At its far end, a slide's ball screw runs in one 10 × 26 × 8 mm ball bearing, kept on the shaft by a circlip. The screw and the aluminium body grow differently by about 0.08 mm, and the bearing must be free to follow. Your part carries it.

Measured from its seat on the body, the screw axis is at height 32. Shoulders on the body stand 78 mm apart, and there are two M5 threads at ±33 mm from the centre plane. Along the travel there is 10.5 mm between the end plate and the rails; the threads and the middle of the bearing lie 5 mm from the end plate. The part is pushed in from the end, over the bearing, before the end plate goes on.

The carriage can hit it with 3.1 kN, through two buffers with 17 mm tips at ±30 mm, height 25, and then through a solid nose 37 mm wide. Quantity: 1,500 a year.

The bearing carries no thrust, so a plain through bore is enough. It is 26.02 mm, which lets the outer ring slide, and with no lip the support passes over the bearing from the end.

I make it 10 mm long, out of the 10.5 mm available. The 8 mm ring then has 1 mm on each side, far more than the 0.08 mm of growth. The block stands against the end plate, which backs it when the carriage strikes, so two M5 screws hold it and no dowels are needed.

It is milled from 6061-T6, with foot and bore cut in one set-up to keep the axis at height 32. The foot fits the shoulders with 0.06 mm of play. The sides rise to height 36 over the full width, so both buffers meet a whole face.

The fillet between side and crown is 4 mm. It starts 5 mm from the screw's centre, so an M5 cap head, 8.5 mm across, clears it by 0.75 mm. A 5.5 mm fillet would start 3.5 mm from the centre, and the head would ride up on it by 0.05 mm.

CAD program (build123d, mm):

```python
"""Floating support.

Heights (Y) count from the body's mounting face, so the part's seat lies at 12 and the screw at 44.
The face on z = 0 stands against the end plate.
"""

import math
from build123d import *

AXIS = 44  # height of the screw
CLEARANCE = {3: 3.4, 4: 4.5, 5: 5.5, 6: 6.6}  # ISO 273 medium
BREAK = 0.3  # chamfer on edges and mouths
LEAD_IN = 0.5  # chamfer on seats and spigots
DRILL_POINT = 118
LAND = 12
RAIL_X = 33
RAIL_WIDTH = 12
FLOAT_BEARING = (10, 26, 8)  # 6000
FLOAT_PLAY = 0.02
FLOAT_LENGTH = 10
SUPPORT_SHOULDER, SUPPORT_PLAY = 48, 0.06
RETAINER_D = 48
SHOULDER_X = RAIL_X + RAIL_WIDTH / 2
SIDES = (-1, 1)
FLOAT_FEET = [(s * RAIL_X, SUPPORT_SHOULDER, FLOAT_LENGTH / 2) for s in SIDES]


def mirrored(half):
    return half + [(-x, h, r) for x, h, r in reversed(half)]


def support_outline():
    foot, crown = SHOULDER_X - SUPPORT_PLAY / 2, RETAINER_D / 2
    # The fillet of 4 beside the crown stays clear of the M5 cap head.
    return mirrored([(foot, LAND, 1), (foot, SUPPORT_SHOULDER, 1), (crown, SUPPORT_SHOULDER, 4), (crown, AXIS + crown, 10)])


def sketch_of(corners):
    """A closed outline with its corners rounded."""
    with BuildSketch() as outline:
        with BuildLine():
            Polyline([c[:2] for c in corners], close=True)
        make_face()
        for radius in sorted({c[2] for c in corners} - {0}):
            spots = [Vector(c[:2]) for c in corners if c[2] == radius]
            fillet([v for v in outline.vertices() if any((Vector(v) - s).length < 1e-6 for s in spots)], radius)
    return outline.sketch


def turned(profile):
    """A half section (radius, z) on the XZ plane, to be revolved about Z."""
    with BuildSketch(Plane.XZ) as half:
        with BuildLine():
            Polyline(profile, close=True)
        make_face()
    return half.sketch


def holes(places, outward, *steps, mouth=BREAK, exit_mouth=0, blind=False):
    """Cuts stepped holes in the piece being built. steps: (diameter, depth), from the mouth inward."""
    wall, top = [(steps[0][0] / 2 + mouth, 0)] if mouth else [], mouth
    for d, depth in steps:
        wall += [(d / 2, -top), (d / 2, -depth)]
        top = depth
    r = wall[-1][0]
    if exit_mouth:
        wall[-1:] = [(r, exit_mouth - top), (r + exit_mouth, -top)]
    tip = top + (r / math.tan(math.radians(DRILL_POINT / 2)) if blind else 0)
    with BuildPart() as drill:
        revolve(turned([(0, 0), *wall, (0, -tip)]), Axis.Z)
    with Locations([Plane(place, z_dir=outward) for place in places]):
        add(drill.part, mode=Mode.SUBTRACT)


def end_edges(part):
    """The outer edges of both end faces."""
    ends = part.faces().sort_by(Axis.Z)
    return ends[0].outer_wire().edges() + ends[-1].outer_wire().edges()


UP = (0, 1, 0)
MOTORWARD = (0, 0, 1)

with BuildPart() as support:
    extrude(sketch_of(support_outline()), FLOAT_LENGTH, dir=MOTORWARD)
    chamfer(end_edges(support), BREAK)
    holes([(0, AXIS, FLOAT_LENGTH)], MOTORWARD, (FLOAT_BEARING[1] + FLOAT_PLAY, FLOAT_LENGTH), mouth=LEAD_IN, exit_mouth=LEAD_IN)
    holes(FLOAT_FEET, UP, (CLEARANCE[5], SUPPORT_SHOULDER - LAND), mouth=0)

result = support.part
```
